The outer body of a robot's welding torch holds an insulated live core and is gripped by a clamp. Depths count from its front face. The clamp's bore is 36 mm, 36 mm long, and its lower face needs a stop. Inside goes an insulating sleeve, 30.9 mm across to depth 78 and 27.8 mm beyond. A 4 mm pin at 0 degrees, depth 32, ties sleeve, body and clamp. At 180 degrees a water block is held by M4 screws at depths 41.5 and 50. At 270 degrees a 6 mm set screw must pass in from outside; its axis crosses a 43 mm circle at depth 54 and leans 30 degrees toward the front. The screw is live once home, so a rubber plug then shuts its hole. A trim ring of 37 mm bore covers depths 60 to 70, and behind it a cable barrel screws on by M36 × 1. Knocks bring 21 N m at the clamp and 10 N m at the barrel. 1,500 are made yearly.

Clamp seat and sleeve bore should share one axis, so the shell is turned from 6061-T6 with both cut in one chucking.

The seat is 35.96 mm across for 36 mm, then steps to 43 mm, and that step stops against the clamp. The bore is 31 mm, which leaves 0.05 mm for adhesive all round the sleeve. At depth 78 it narrows to 28 mm, a ledge that stops the sleeve.

At the seat the wall is 2.5 mm, and 21 N m gives about 10 MPa. Between depths 36 and 60 it is 6 mm, which gives the M4 screws their thread. The thinnest wall all round is 1.7 mm, in the relief ahead of the M36 × 1 thread; 10 N m there makes under 8 MPa. At one spot there is less: the set screw's hole passes 0.6 mm from the inner corner of the step at depth 60. Even with the wall cut through over the hole's width, the rest would stay under 6 MPa there.

A plain 6.2 mm hole lets the set screw drop through without touching a thread. A shallow groove, 3.2 mm wide from depth 63.4, takes the trim ring's own set screws.

CAD program (OpenSCAD, mm):

```openscad
// Body shell.

$fn = 96;
eps = 0.01;

SLIP = 0.05;
PIN_PRESS = 0.02;
LOCK_SCREW = 6;
LOCK_Z = -54;
LOCK_TILT = 30;
LOCK_DEEP = 18;
ACCESS_D = 6.2;
CLAMP_BORE = 36;
CLAMP_H = 36;
BODY_D = 43;
RING_Z = -60;
RING_L = 10;
RING_BORE = 37;
RING_SCREW = 3;
SHORT_SET = 4;

// For the set screws of a ring that begins at that depth.
function ring_groove(start) =
    let (wide = RING_SCREW + 0.2)
    [BODY_D - 2 * SHORT_SET, start + (RING_L - wide) / 2, wide];

SHELL_BORE = 31;
SHELL_L = 80;
SHELL_LEDGE_D = 28;
SHELL_LEDGE = 2;
BARREL_THREAD = 36;
SHELL_RELIEF = [BARREL_THREAD - 1.6, RING_L - RING_Z - 0.5, 2];

// Rows of a contour: diameter, depth, chamfer.
SHELL_OUT = [
    [CLAMP_BORE - 0.04, 0, 0.6],
    [CLAMP_BORE - 0.04, CLAMP_H],
    [BODY_D, CLAMP_H, 0.8],
    [BODY_D, -RING_Z, 0.5],
    [RING_BORE - SLIP, -RING_Z],
    [RING_BORE - SLIP, SHELL_RELIEF[1]],
    [BARREL_THREAD, SHELL_RELIEF[1]],
    [BARREL_THREAD, SHELL_L, 0.8]
];
SHELL_IN = [
    [SHELL_BORE, 0, 0.5],
    [SHELL_BORE, SHELL_L - SHELL_LEDGE],
    [SHELL_LEDGE_D, SHELL_L - SHELL_LEDGE, 0.3],
    [SHELL_LEDGE_D, SHELL_L, 0.3]
];
KEY_D = 4;
KEY_Z = -32;
BLOCK_SCREW = 4;
BLOCK_SCREW_Z = [-41.5, -50];

// A place on a cylinder about Z, with its own Z pointing outward.
module radial(angle, r, z) {
    rotate([0, 0, angle]) translate([r, 0, z]) rotate([0, 90, 0]) children();
}

// A place on the lock screw's axis, that far in from the shell's skin.
module on_lock(depth) {
    radial(-90, BODY_D / 2, LOCK_Z)
        rotate([0, -LOCK_TILT, 0])
            translate([0, 0, -depth])
                children();
}

// A half section's point for a row.
function point(row) = [row[0] / 2, -row[1]];

function unit(v) = v / norm(v);

// The rows with their chamfers drawn out. face: -1 for an outside, 1 for a bore.
function contour(rows, face) =
    let (
        last = len(rows) - 1,
        ends = [
            [rows[0][0] + face, rows[0][1]],
            each rows,
            [rows[last][0] + face, rows[last][1]]
        ]
    )
    [
        for (i = [0 : last])
            let (row = rows[i], corner = point(row))
            each (len(row) < 3
                ? [corner]
                : [for (other = [ends[i], ends[i + 2]])
                    corner + row[2] * unit(point(other) - corner)])
    ];

// Half section of a turned piece.
module section(outside, bore) {
    inside = contour(bore, 1);
    polygon(concat(
        contour(outside, -1),
        [for (i = [len(inside) - 1 : -1 : 0]) inside[i]]
    ));
}

// Half sections of outside grooves: diameter, from, wide.
module grooves(rows) {
    for (row = rows)
        translate([row[0] / 2, -row[1] - row[2]])
            square([row[0], row[2]]);
}

module plain_hole(d, depth) {
    translate([0, 0, -depth]) cylinder(d = d, h = depth + eps);
}

module shell() {
    difference() {
        rotate_extrude()
            difference() {
                section(SHELL_OUT, SHELL_IN);
                grooves([ring_groove(-RING_Z), SHELL_RELIEF]);
            }
        on_lock(-LOCK_SCREW)
            plain_hole(ACCESS_D, LOCK_DEEP);
        radial(0, CLAMP_BORE / 2, KEY_Z)
            plain_hole(KEY_D - PIN_PRESS, CLAMP_BORE / 4);
        for (z = BLOCK_SCREW_Z)
            radial(180, BODY_D / 2, z)
                plain_hole(BLOCK_SCREW, BODY_D / 4);
    }
}

shell();
```
